Tools bolt to this last piece of a 150 kg robot arm: its face must follow ISO 9409-1 with six M10 threads on a 160 mm circle, a 100 mm centring recess and a 10 mm pin hole, and also take tools with six M10 and a pin on a 125 mm circle. Behind it turns a gear unit whose output face, 21 mm behind the tool face, has a 120 mm pilot 5 mm high and twelve M8 threads on an 82 mm circle; the unit's fixed case has a neck, 150 mm across, that begins 7 mm further back, with an oil seal between the two, and a flange, 194 mm across, that begins 21 mm behind the output face. The joint passes 1,500 N m at peak, a zeroing gauge points radially at a 200 mm diameter 32 mm behind the tool face, coolant splashes everywhere, and 400 are needed yearly.

Tools are changed often, so the threads should be in steel: heat-treated 42CrMo4, turned, drilled and blackened.

The disc is 200 mm across. Twelve M8 screws enter from the floor of the centring recess, with their heads sunk flush in it, which leaves 5 mm of steel under them. At 25 kN each and a friction of 0.15 they hold 12 × 25 × 0.15 × 41 mm = 1.85 kN m, above the 1.5 kN m peak.

Outside the gear unit's pilot the disc is 26 mm thick, enough for M10 threads 17 mm deep. The inner six lie partly over the pilot, where only 21 mm remain, so they are 13 mm deep.

A skirt 6 mm thick runs back to 40 mm behind the tool face, 2 mm short of the fixed case's flange. It shields the oil seal from splashes and carries the notch for the zeroing gauge. With the tool pointing down, though, it is a cup 14 mm deep: with no way out, coolant that runs in through the 2 mm gap would stand over the seal. Four 6 mm holes therefore run radially through the skirt, centred 28.5 mm behind the tool face. They cut 0.5 mm into the disc's back, so that the cup drains to its floor, and they lie 45° or more round from the notch, so that the gauge's pin can't take one of them for it.

The model, in CadQuery:

```python
"""Tool flange."""

import math
import cadquery as cq

PITCH = {10: 1.5}  # ISO 261 coarse
CLEAR = {8: 9}  # ISO 273 medium
HEAD = {8: 13}  # ISO 4762

HAND = 230
DOWEL_D = 10
DOWEL_DEPTH = 11
R6_LENGTH, R6_OUT_D, R6_PILOT = 54, 120, 5
R6_OUT_COUNT, R6_OUT_CIRCLE, R6_OUT_SIZE = 12, 82, 8
NOSE_L = 155
A6_HOLDER_Y = -198  # for the zeroing gauge's holder, on the housing that carries the gear unit; measured from the wrist's bend axis, HAND behind the tool face
FLANGE_R, FLANGE_T, FLANGE_RECESS_D, FLANGE_RECESS = 100, HAND - NOSE_L - R6_LENGTH, 100, 8  # ISO 9409-1-160
FLANGE_BACK = -FLANGE_T - R6_PILOT
FLANGE_SECTION = [
    (0, -FLANGE_T),
    (R6_OUT_D / 2, -FLANGE_T),
    (R6_OUT_D / 2, FLANGE_BACK + 0.8),
    (R6_OUT_D / 2 + 0.8, FLANGE_BACK),
    (94, FLANGE_BACK),
    (94, -39.5),
    (94.5, -40),
    (FLANGE_R - 0.5, -40),
    (FLANGE_R, -39.5),
    (FLANGE_R, -1),
    (FLANGE_R - 1, 0),
    (FLANGE_RECESS_D / 2 + 0.8, 0),
    (FLANGE_RECESS_D / 2, -0.8),
    (FLANGE_RECESS_D / 2, -FLANGE_RECESS),
    (0, -FLANGE_RECESS),
]


def turned(section):
    """Revolves a section of (radius, height) about the z axis."""
    return cq.Workplane("XZ").polyline(section).close().revolve(360, (0, 0, 0), (0, 1, 0))


def tip(d):
    """The height of a 140 degree drill point."""
    return d / 2 * math.tan(math.radians(20))


def tapped(size, depth):
    core, deep = size - PITCH[size], depth + 2.5 * PITCH[size]
    return turned([(0, 0), (size / 2, 0), (size / 2, -depth), (core / 2, -depth), (core / 2, -deep), (0, -deep - tip(core))])


def reamed(d, depth):
    core = d - 0.3
    return turned([(0, 0), (d / 2, 0), (d / 2, -depth), (core / 2, -depth), (0, -depth - tip(core))])


flange = turned(FLANGE_SECTION)

# Bolts to the gear unit
flange = (
    flange.copyWorkplane(cq.Workplane("XY", origin=(0, 0, -FLANGE_RECESS)))
    .polarArray(R6_OUT_CIRCLE / 2, 180 / R6_OUT_COUNT, 360, R6_OUT_COUNT)
    .cboreHole(CLEAR[R6_OUT_SIZE], HEAD[R6_OUT_SIZE] + 1.5, 8)
)

# ISO 9409-1-160-6-M10, then for tools of the 125 size, on a 100/80 centring ring
for circle, depth in ((160, 17), (125, 13)):
    hole = tapped(10, depth).val()
    flange = flange.cut(
        cq.Workplane("XY").polarArray(circle / 2, 30, 360, 6).eachpoint(lambda loc: hole.moved(loc))
    )

# A dowel for each of the two circles
dowel = reamed(DOWEL_D, DOWEL_DEPTH)
for x in (-80, -62.5):
    flange = flange.cut(dowel.translate((x, 0, 0)))

# The 90 degree notch that the pin of a zeroing gauge drops into
notch = (
    cq.Workplane("XZ", origin=(-FLANGE_R, 0, -HAND - A6_HOLDER_Y))
    .polyline([(0, 0), (0, 3), (2, 1), (3, 1), (3 + tip(2), 0)])
    .close()
    .revolve(360, (0, 0, 0), (1, 0, 0))
)
flange = flange.cut(notch)

# Through the skirt and 0.5 into the disc's back, to let coolant out when the tool points down; well round from the notch
drain = cq.Workplane("YZ", origin=(FLANGE_R - 7, 0, FLANGE_BACK - 2.5)).circle(3).extrude(8)
for a in (45, 135, 225, 315):
    flange = flange.cut(drain.rotate((0, 0, 0), (0, 0, 1), a))

result = flange
```
